- Job: inside a robot's base, carries a motor and one bearing of a countershaft that the motor drives by belt.
- Datum: countershaft axis at x = y = 0; z = 0 is the face on the support posts, z positive toward the motor.
- Bearing: 8 × 19 × 6 mm, flush with z = 0.
- Motor: face at z = 8, axis at x = 51.4; pilot 38.1 × 1.6 mm; four M4 screws on a 47.14 mm square. The pilot must be free to move 2 mm toward the countershaft and 0.6 mm away.
- Four posts at (−31, ±26.5) and (48, ±34): 9 mm across, spigots 6.46 × 1.5 mm, each with an M4 screw through it.
- A 71 mm wheel turns about the countershaft, 0.5 mm below z = 0.
- Room: x from −38 to 82; |y| up to 33, or 40 between x = 40 and 56.
- Load: about 270 N on the bearing toward the motor, before belt pre-tension.
- 300 a year, indoors.

Bearing and motor must stay parallel and in line, so both belong in one piece. I mill it from 6061 plate in two set-ups and leave it bare, which keeps the bearing's bore to size.

Only the seats need the full 8 mm between posts and motor. The rest is a 4 mm plate on the motor side, which stays 4.5 mm clear of the wheel. Pads 8 mm thick stand under the bearing, the four motor threads and the posts.

The bearing's bore is 18.98 mm, a light press. The motor's pilot sits in a slot 38.2 mm wide with 2.6 mm of travel: the motor moves in to take the slack belt, then back to tighten it.

Recesses of 6.5 × 2 mm take the post spigots and locate the deck. Ears reach out to the posts, so the plate between them can stay 63 mm wide. The screw heads sink 1.5 mm into the motor side.

The part in build123d (millimetres):

```python
"""Motor deck. The countershaft's axis lies at x = -88, y = 0; the face on the posts is z = 58, and the motor's face z = 66."""

import math
from types import SimpleNamespace as Sizes
from build123d import *

SHOULDER_AHEAD, SHOULDER_HIGH, SHOULDER_LEAN = 80, 230, 45
FOREARM = 175
WRIST_ASIDE = 89
FLANGE_REACH = 35
PITCH = {2.5: 0.45, 3: 0.5, 4: 0.7, 5: 0.8, 6: 1}
CLEAR = {2.5: 2.9, 3: 3.4, 4: 4.5, 5: 5.5}
CORE = {2.5: 2.05, 3: 2.5, 4: 3.3, 5: 4.2}
SINK = {3: 6.72, 4: 8.96, 5: 11.2}  # ISO 10642
SQUARE_NUT = (5.5, 1.8)  # DIN 562, M3
RUN_OUT = 2  # pitches of drilled hole below a blind thread
LEAD_IN = 0.4
SLIDE_FIT = 0.02
REAM_STOCK, REAM_ROOM = 0.2, 0.6  # under a blind reamed hole, the flat drill's hole is this much smaller and deeper
PLATE = 4
RIM = 1.2
PLATE_PLAY = 0.1
SCREW_INSET = 5.5
LOBE = 3.2
CUTTER_ROOM = 4.2
PAD_BLEND = 3.2
DOWEL = 3
DOWEL_PROUD = 2.2
DOWEL_ROOM = 0.4
DOWEL_SLOT = 3.8  # overall length of a slot that takes the second dowel of a pair; its flanks hold the piece from turning
CLIP_ASIDE, CLIP_THREAD = 9.5, 4.5
BASE_LONG = 180
BASE_WIDE = 88
BASE_FRONT = 50
BASE_CORNER = 10
BASE_WALL = 3.5
BASE_LOBE = 4
BASE_REAR = BASE_FRONT - BASE_LONG
BASE_SCREWS = [(x, side * y) for x, y in ((BASE_FRONT - 7.2, 36.8), (-58, 38), (BASE_REAR + 7.2, 36.8)) for side in (1, -1)]
DECK_POSTS = [(x, side * y) for x, y in ((-119, 26.5), (-40, 34)) for side in (1, -1)]
DECK_POST, DECK_SPIGOT, DECK_EAR, DECK_REAR, DECK_HALF = 9, 6.5, 5, -106, 31.5
DECK_SCREW_SINK = 1.5
DECK_HEAD_BORE = 7.5
SPIGOT = 2
WIDE_MAGNET, SMALL_MAGNET = Sizes(bore=50, outside=65, pairs=64, chip=28.75, grams=14), Sizes(bore=20, outside=34.5, pairs=32, chip=13.5, grams=6)
LARGE = Sizes(name="Large", bearing="CRBH4010 A UU", grams=150, bore=40, outside=65, width=10, inner_seat=47.5, outer_seat=57.5, lip=3, way=24, liner=1.5, wall=10.5,
              bolt=4, bolts=6, bolt_long=35, circle=32, dish=50, dowel=4, dowel_long=28, magnet=WIDE_MAGNET,
              ring_bore=60, ring=80, ring_screw=3, ring_circle=72, ring_angles=(22.5, 67.5, 112.5, 157.5))
MEDIUM = Sizes(name="Medium", bearing="CRBH258 A UU", grams=50, bore=25, outside=41, width=8, inner_seat=28.5, outer_seat=35.5, lip=2, way=14.4, liner=1, wall=8.5,
               bolt=3, bolts=6, bolt_long=30, circle=20, dish=26, dowel=2.5, dowel_long=24, magnet=SMALL_MAGNET,
               ring_bore=37, ring=46, ring_screw=2.5, ring_circle=46, ring_angles=(33, 68, 112, 140, 180))
SMALL = Sizes(name="Small", bearing="CRBH208 A UU", grams=40, bore=20, outside=36, width=8, inner_seat=23.5, outer_seat=30.5, lip=2, way=7, liner=0, wall=6,
              bolt=3, bolts=4, bolt_long=25, circle=14, dish=21, dowel=2.5, dowel_long=24, magnet=SMALL_MAGNET,
              ring_bore=31, ring=41, ring_screw=2.5, ring_circle=41, ring_angles=(20, 57, 123, 168))
NARROW_BOARD, WIDE_BOARD = Sizes(name="Encoder board", ears=(4, 17.5)), Sizes(name="Wide encoder board", ears=(9.5, 20))
GT2 = Sizes(name="2GT", pitch=2, cord=0.254, deep=0.76, root=0.555, flank=1, tip=0.15, aside=0.4, back=0.63, pull=6)
GT3 = Sizes(name="3GT", pitch=3, cord=0.381, deep=1.14, root=0.85, flank=1.52, tip=0.25, aside=0.61, back=1.26, pull=26)
EV3 = Sizes(**{**vars(GT3), "name": "EV3GT", "pull": 34})
BALL_BEARINGS = {"608": (8, 22, 7, 12.5), "698": (8, 19, 6, 11.5), "686": (6, 13, 5, 8.2), "685": (5, 11, 5, 6.9), "6800": (10, 19, 5, 12.9)}  # bore, outside, width, inner ring
BALL_SEATS = {number: BALL_BEARINGS[number][1] - tight for number, tight in (("608", 0.02), ("698", 0.02), ("686", 0.015))}  # N7
IDLER_19 = Sizes(bearing="6800", throw=3, foot=18.6, stem=6, socket=3, well=15, well_deep=5)
IDLER_13 = Sizes(bearing="686", throw=2.5, foot=12.8, stem=5, socket=2.5, well=12, well_deep=4.4)
IDLER_11 = Sizes(**{**vars(IDLER_13), "bearing": "685", "throw": 2, "foot": 11})
KEY_3, KEY_2 = Sizes(wide=3, long=12, shaft=1.8, hub=1.4), Sizes(wide=2, long=10, shaft=1.2, hub=1)  # DIN 6885 A
SHORT_KEY = Sizes(**{**vars(KEY_2), "long": 6})
KM0, KM1 = Sizes(name="KM0", thread=10, pitch=0.75, outside=18), Sizes(name="KM1", thread=12, pitch=1, outside=22)  # DIN 981, tightened to 3 and 5 N m
HEAVY = Sizes(name="Heavy", first=EV3, first_width=9, motor_teeth=16, motor_flange=19, wheel=72, wheel_hub=20, belt=EV3, width=20, pinion=18, spigot=14, key=KEY_3, nut=KM1, idler=IDLER_19,
              shaft=8, shaft_long=60, foot="608", head="698", flange=22, collar=11)
MIDDLE = Sizes(**{**vars(HEAVY), "name": "Middle", "first": GT3, "wheel": 56, "width": 15, "pinion": 16, "spigot": 12, "key": SHORT_KEY, "shaft_long": 45, "foot": "698"})
LIGHT = Sizes(name="Light", first=GT3, first_width=6, motor_teeth=14, motor_flange=17, wheel=40, wheel_hub=15, belt=GT3, width=9, pinion=14, spigot=10, key=KEY_2, nut=KM0, idler=IDLER_13,
              shaft=6, shaft_long=45, foot="686", head="686", flange=15, collar=8)
FINE = Sizes(**{**vars(LIGHT), "name": "Fine", "first": GT2, "motor_teeth": 16, "motor_flange": 13, "wheel": 60, "belt": GT2, "pinion": 20, "idler": IDLER_11})
BEARING_FLOOR = 2
SHAFT_ROOM = 0.7
NEMA17 = Sizes(name="NEMA 17", side=42.3, holes=31, bore=3.8, pilot=22, pilot_high=2, shaft=5, shaft_long=15, rotor=22, pulley=13, set_screw=3, cover=(6, 24, 14), lead=23.7, lead_d=3, slide=1.2, nose=1)
NEMA23 = Sizes(name="NEMA 23", side=57, holes=47.14, bore=5.2, pilot=38.1, pilot_high=1.6, shaft=8, shaft_long=18, rotor=34, pulley=16, set_screw=4, cover=(10, 22, 18), lead=33, lead_d=4, slide=0.6, nose=0.5)
HEAD_SINK = 2.4
LONG_57 = Sizes(name="Long 57", face=NEMA23, long=81, grams=1100, torque=2.2, amps=3, ohms=1.1, millihenry=4)
SHORT_57 = Sizes(name="Short 57", face=NEMA23, long=54, grams=700, torque=1.2, amps=3, ohms=0.7, millihenry=2.2)
LONG_42 = Sizes(name="Long 42", face=NEMA17, long=48, grams=380, torque=0.59, amps=2, ohms=1.4, millihenry=3, screw=50, sink=HEAD_SINK)
SHORT_42 = Sizes(name="Short 42", face=NEMA17, long=40, grams=280, torque=0.45, amps=2, ohms=1.1, millihenry=2.6, screw=45, sink=1.8)
MOTOR_ENTRY, NUT_PLAY, NUT_CORNER = 2, 0.2, 2.1  # the motor moves so far toward the wheel to get its pulley into the slack belt
LEAD_SLOT = 12
GROMMET_WALL = 1
FITTING_AT, FITTING_ASIDE, FITTING_PAD = -30, 16, 5
FLANGE_THICK_TOOL = 6


def leaning(ahead, high):
    """A place on the shoulder, given ahead of the base axis and above the bench, along and across its lean."""
    place = Vector(ahead - SHOULDER_AHEAD, high - SHOULDER_HIGH).rotate(Axis.Z, -SHOULDER_LEAN)
    return place.X, place.Y


def both_sides(*places):
    return [(x, side * y) for x, y in places for side in (1, -1)]


def box_corners(rear, front, half, rear_radius, front_radius):
    return [(front, half, front_radius), (rear, half, rear_radius), (rear, -half, rear_radius), (front, -half, front_radius)]


SHOULDER_HALF, SHOULDER_END, SHOULDER_BACK, SHOULDER_FOOT, SHOULDER_THICK, JOINT_GAP = 44, 46, -45, 130, 66, 4
LEAN_RISE = SHOULDER_HALF * math.sqrt(2)
LEAN_LINE = SHOULDER_HIGH - SHOULDER_AHEAD
SHOULDER_CORNERS = [(SHOULDER_END, SHOULDER_HALF, 28), (*leaning(SHOULDER_BACK, SHOULDER_BACK + LEAN_LINE + LEAN_RISE), 8), (*leaning(SHOULDER_BACK, SHOULDER_FOOT), 4),
                    (*leaning(SHOULDER_FOOT - LEAN_LINE + LEAN_RISE, SHOULDER_FOOT), 8), (SHOULDER_END, -SHOULDER_HALF, 28)]
ELBOW_FRONT, FOREARM_HALF, WRIST_FRONT = 25, 25, 26
BASE = Sizes(name="Base", index=0, sense=-1, thick=66, joint=LARGE, train=HEAVY, teeth=80, lug=9, output="Large", hub="Large", hub_flange=64, gap=JOINT_GAP, board=WIDE_BOARD, board_turn=0,
             lay=88, idler=(-66.5, 13), idler_turn=12, motor=SHORT_57, motor_at=-36.6, motor_turn=180, belts=(249, 339),
             corners=box_corners(BASE_REAR, BASE_FRONT, BASE_WIDE / 2, BASE_CORNER, BASE_CORNER), wall=BASE_WALL, screws=BASE_SCREWS, dowels=[], clips=([-116], []))
SHOULDER = Sizes(name="Shoulder", index=1, sense=1, thick=SHOULDER_THICK, joint=LARGE, train=HEAVY, teeth=80, lug=9, output="Large", hub="Large", hub_flange=64, gap=JOINT_GAP, board=WIDE_BOARD, board_turn=0,
                 lay=70.3, idler=(-52.5, -15.5), idler_turn=-21, motor=LONG_57, motor_at=7.6, motor_turn=-90, belts=(297, 306), corners=SHOULDER_CORNERS, wall=3,
                 screws=both_sides((33.9, 31.9), (-42, 32)) + [(-112, 33), leaning(-33, SHOULDER_FOOT + SCREW_INSET), leaning(33, SHOULDER_FOOT + SCREW_INSET)],
                 dowels=[leaning(-25, SHOULDER_FOOT + SCREW_INSET), (26.1, 38.2)], clips=([], [-88]))
UPPER = Sizes(name="Upper arm", index=2, sense=-1, thick=51, joint=MEDIUM, train=MIDDLE, teeth=56, lug=30, output="Elbow", hub="Elbow", hub_flange=60, gap=JOINT_GAP, board=WIDE_BOARD, board_turn=15,
              lay=116.5, idler=(-86, -10), idler_turn=180, motor=SHORT_57, motor_at=-238, motor_turn=0, belts=(354, 348), corners=box_corners(-270, 36, 32.5, 8, 18), wall=3,
              screws=both_sides((24.2, 25.3), (-69, 27), (-150, 27)), dowels=[(-265.6, 0), (31.6, 0)], clips=([-104.5], [0]))
FORE = Sizes(name="Forearm", index=4, sense=1, thick=2 * FOREARM_HALF, joint=MEDIUM, train=LIGHT, teeth=44, lug=14, output="Wrist", hub="Pitch", hub_flange=54, gap=JOINT_GAP, board=NARROW_BOARD, board_turn=0,
             lay=76.6, idler=(-53, 4.5), idler_turn=6, motor=LONG_42, motor_at=-107, motor_turn=-90, belts=(147, 249), corners=box_corners(ELBOW_FRONT + JOINT_GAP - FOREARM, 30, 28.5, 6, 6), wall=3,
             screws=both_sides((24.5, 23), (-43.5, 21), (-140.5, 13)), dowels=[(-140.5, 19.5), (25.6, -16)], clips=([-128], [0]))
WRIST = Sizes(name="Wrist", index=5, sense=-1, thick=50, joint=SMALL, train=FINE, teeth=60, lug=0, output="Tool", hub="Tool", hub_flange=40, gap=FLANGE_REACH - FLANGE_THICK_TOOL - WRIST_FRONT, board=NARROW_BOARD, board_turn=0,
              lay=30.8, idler=(-24, 13), idler_turn=14, motor=SHORT_42, motor_at=0, motor_turn=0, belts=(144, 148), corners=box_corners(FOREARM_HALF + JOINT_GAP - WRIST_ASIDE, 30, 23.5, 3.5, 6), wall=2.5,
              screws=both_sides((24.7, 18), (-54.5, 9.5)), dowels=[(-54.5, 15.5), (25.6, -12)], clips=([], [-37]))


def head_pad(link):
    return BALL_BEARINGS[link.train.head][2] + BEARING_FLOOR


def motor_screw_places(link):
    half = link.motor.face.holes / 2
    return both_sides((link.motor_at + half, half), (link.motor_at - half, half))


def lead_place(link):
    reach = Vector(link.motor.face.lead, 0).rotate(Axis.Z, link.motor_turn)
    return link.motor_at + reach.X, reach.Y


def clip_places(link, plate):
    """plate: 0 for the bearing plate, 1 for the motor plate."""
    return both_sides(*[(x, CLIP_ASIDE) for x in link.clips[plate]])


def open_dowels(link):
    """On the motor plates of forearm and wrist the rear dowel's hole goes through."""
    return link.dowels[:link in (FORE, WRIST)]


def slotted_dowels(link):
    """The upper arm's dowels stand far apart, so in both plates the rear one enters a slot that points at the front one"""
    return link.dowels[:link is UPPER]


def round_dowels(link):
    return [place for place in link.dowels if place not in slotted_dowels(link)]


def blind_dowels(link):
    return [place for place in round_dowels(link) if place not in open_dowels(link)]


def grown(sketch, *amounts):
    """The outlines of a sketch, offset by each amount in turn."""
    faces = sketch.faces()
    for amount in amounts:
        faces = [Face(face.outer_wire().offset_2d(amount)) for face in faces]
        faces = Sketch().fuse(*faces).faces() if len(faces) > 1 else faces
    return Sketch(faces)


def rounded(corners):
    with BuildSketch() as sketch:
        Polygon(*[corner[:2] for corner in corners], align=None)
        for x, y, radius in corners:
            fillet(sketch.vertices().sort_by_distance((x, y, 0))[0], radius)
    return sketch.sketch


def discs(circles, blend, bars=()):
    """Circles (x, y, radius) and round-ended bars (from, to, radius) run together, with room for a cutter in the corners."""
    with BuildSketch() as sketch:
        for x, y, radius in circles:
            with Locations((x, y)):
                Circle(radius)
        for start, end, radius in bars:
            way = Vector(end) - Vector(start)
            with Locations((Vector(start) + Vector(end)) / 2):
                SlotCenterToCenter(way.length, 2 * radius, rotation=math.degrees(math.atan2(way.Y, way.X)))
    return grown(sketch.sketch, blend, -blend)


def outline(link):
    return rounded(link.corners)


def plate_outline(link):
    return outline(link) if link is BASE else grown(outline(link), -RIM - PLATE_PLAY)


def ribs(places, *pads):
    """Joins a small pad to a large one (x, y, radius) where no cutter would pass between them."""
    return [(place, (x, y), LOBE) for place in places for x, y, radius in pads if math.dist(place, (x, y)) < radius + LOBE + 2 * PAD_BLEND]


def lead_slot(link):
    with BuildSketch() as slot:
        with Locations(lead_place(link)):
            SlotOverall(LEAD_SLOT, link.motor.face.lead_d + 2 * GROMMET_WALL, rotation=link.motor_turn + 90)
    return slot.sketch


def dowel_slot(place):
    with BuildSketch() as slot:
        with Locations(place):
            SlotOverall(DOWEL_SLOT, DOWEL + SLIDE_FIT)
    return slot.sketch


def motor_pads(link):
    circles = [(-link.lay, 0, BALL_BEARINGS[link.train.head][1] / 2 + 3)] + [(x, y, LOBE) for x, y in clip_places(link, 1)]
    if link in (BASE, SHOULDER):
        circles += [(x, y, BASE_LOBE) for x, y in motor_screw_places(link)]
    if link is BASE:
        circles += [(x, y, DECK_POST / 2) for x, y in DECK_POSTS]
    if link is FORE:
        circles += [(x, y, FITTING_PAD) for x, y in both_sides((FITTING_AT, FITTING_ASIDE))]
    return discs(circles, PAD_BLEND, ribs(clip_places(link, 1), circles[0]))


def deck_outline():
    plate = rounded(box_corners(DECK_REAR, BASE.motor_at + NEMA23.side / 2, DECK_HALF, DECK_EAR, DECK_EAR))
    with BuildSketch() as deck:
        add(plate)
        with Locations(DECK_POSTS):
            Circle(DECK_EAR)
        for x, y in DECK_POSTS[:2]:
            with Locations(((x + DECK_REAR + DECK_EAR) / 2, y)):
                Rectangle(DECK_REAR + DECK_EAR - x, 2 * DECK_EAR)
    return grown(deck.sketch, CUTTER_ROOM, -CUTTER_ROOM)


def tapped(places, size, deep, through=False):
    with Locations(*places):
        Hole(size / 2, deep)
        if not through:
            Hole(CORE[size] / 2, deep + RUN_OUT * PITCH[size])


def sunk(places, size, deep):
    with Locations(*places):
        CounterSinkHole(CLEAR[size] / 2, SINK[size] / 2, deep, 90)


def drilled(places, diameter, deep):
    with Locations(*places):
        Hole(diameter / 2, deep)


def reamed(places, diameter, deep):
    """A blind hole for a dowel."""
    drilled(places, diameter, deep)
    drilled(places, round(diameter - REAM_STOCK, 1), deep + REAM_ROOM)


def seat(places, diameter, deep):
    """A bore with a lead-in."""
    with Locations(*places):
        Hole(diameter / 2, deep)
        Cone(diameter / 2, diameter / 2 + LEAD_IN, LEAD_IN, align=(Align.CENTER, Align.CENTER, Align.MAX), mode=Mode.SUBTRACT)


def from_top(places, z):
    return [Pos(x, y, z) for x, y in places]


def from_below(places, z):
    return [Pos(x, y, z) * Rot(180, 0, 0) for x, y in places]


def toward_wheel(link):
    return math.copysign(1, -link.lay - link.motor_at)


def motor_travel(link):
    """The middle of the motor's travel, from where it sits, and its length."""
    slide = link.motor.face.slide
    return Vector(toward_wheel(link) * (MOTOR_ENTRY - slide) / 2, 0), MOTOR_ENTRY + slide


def motor_slot(link):
    """The motor's pilot slides along the link, which tightens the first belt"""
    middle, travel = motor_travel(link)
    with BuildSketch() as slot:
        with Locations(middle + (link.motor_at, 0)):
            SlotCenterToCenter(travel, link.motor.face.pilot + 0.1)
    return slot.sketch


def screw_slots(link):
    middle, travel = motor_travel(link)
    with BuildSketch() as slots:
        with Locations([middle + place for place in motor_screw_places(link)]):
            SlotCenterToCenter(travel, CLEAR[3])
    return slots.sketch


def nut_tracks(link):
    """The square nuts slide in these, and can't turn."""
    middle, travel = motor_travel(link)
    with BuildSketch() as tracks:
        with Locations([middle + place for place in motor_screw_places(link)]):
            RectangleRounded(SQUARE_NUT[0] + travel + 2 * NUT_CORNER, SQUARE_NUT[0] + NUT_PLAY, NUT_CORNER)
    return tracks.sketch


link = BASE

pad, motor = link.thick - head_pad(link), from_top(motor_screw_places(link), link.thick)
width, inner = BALL_BEARINGS[link.train.head][2:]
edge, pads, slot, lead = deck_outline() if link is BASE else plate_outline(link), motor_pads(link), motor_slot(link), lead_slot(link)
slots, tracks, dowel_slots = screw_slots(link), nut_tracks(link), [dowel_slot(place) for place in slotted_dowels(link)]
with BuildPart() as plate:
    extrude(Pos(0, 0, link.thick) * edge, PLATE, dir=(0, 0, -1))
    extrude(Pos(0, 0, link.thick) * pads, head_pad(link), dir=(0, 0, -1))
    seat(from_below([(-link.lay, 0)], pad), BALL_SEATS[link.train.head], width)
    drilled(from_below([(-link.lay, 0)], pad), inner + 2, width + SHAFT_ROOM)
    extrude(Pos(0, 0, link.thick) * slot, PLATE, dir=(0, 0, -1), mode=Mode.SUBTRACT)
    if link is UPPER:
        drilled(motor, CLEAR[4], PLATE)
    elif link.motor.face is NEMA23:
        tapped(motor, 4, head_pad(link), through=True)
    else:
        extrude(Pos(0, 0, link.thick) * slots, PLATE, dir=(0, 0, -1), mode=Mode.SUBTRACT)
        extrude(Pos(0, 0, link.thick - PLATE) * tracks, SQUARE_NUT[1], dir=(0, 0, 1), mode=Mode.SUBTRACT)
    if link is BASE:
        drilled(from_below(DECK_POSTS, pad), DECK_SPIGOT, SPIGOT)
        drilled(from_top(DECK_POSTS, link.thick), CLEAR[4], head_pad(link))
        drilled(from_top(DECK_POSTS, link.thick), DECK_HEAD_BORE, DECK_SCREW_SINK)
    else:
        sunk(from_top(link.screws, link.thick), 3, PLATE)
        reamed(from_below(blind_dowels(link), link.thick - PLATE), DOWEL, DOWEL_PROUD + DOWEL_ROOM)
        extrude(Pos(0, 0, link.thick) * lead, PLATE, dir=(0, 0, -1), mode=Mode.SUBTRACT)
    for oblong in dowel_slots:
        extrude(Pos(0, 0, link.thick - PLATE) * oblong, DOWEL_PROUD + DOWEL_ROOM, dir=(0, 0, 1), mode=Mode.SUBTRACT)
    if open_dowels(link):
        drilled(from_top(open_dowels(link), link.thick), DOWEL, PLATE)
    if link is FORE:
        tapped(from_top(both_sides((FITTING_AT, FITTING_ASIDE)), link.thick), 5, head_pad(link), through=True)
    if link.clips[1]:
        tapped(from_top(clip_places(link, 1), link.thick), 3, CLIP_THREAD)

result = plate.part
```
